Pallets rest on two square steel tubes on top of a transfer vehicle. The tubes' open ends must be closed against dirt, and so that no sharp cut edge faces people.

- Tube: 60 x 60, 3 mm wall, outside corners of 5 mm radius. Its end is cut square. A 5 mm hole in one wall vents it.
- Nothing may stand out past the tube's four sides, since pallet boards lie on the top and pass along the flanks.
- It may add at most 6 mm to the tube's length.
- It must stay on for the vehicle's life, despite knocks from pallets, and be painted with the tube.
- 1,200 a year.

A flat plate welded over the end does all of this. It is laser-cut from 3 mm S235, the same steel and thickness as the tube wall, so both edges melt evenly.

The plate is 58 mm square, 1 mm short of the tube on every side. That leaves a ledge on the tube's end where the bead can lie without swelling past the sides, so there is little or nothing to grind off the top. The opening inside is 54 mm, so the plate still laps each wall by 2 mm and can't fall in while it is tacked. Its corners have a radius of 4 mm, which keeps the ledge even round the tube's 5 mm corners. It adds 3 mm to the length, half of what is allowed.

The model, in CadQuery:

```python
"""Bearer cap."""

import cadquery as cq

BEARER_SIDE = 60
TUBE_WALL = 3
TUBE_R = 5

half = BEARER_SIDE / 2 - 1

result = (
    cq.Workplane("XY")
    .rect(2 * half, 2 * half)
    .extrude(TUBE_WALL)
    .edges("|Z")
    .fillet(TUBE_R - 1)
)
```
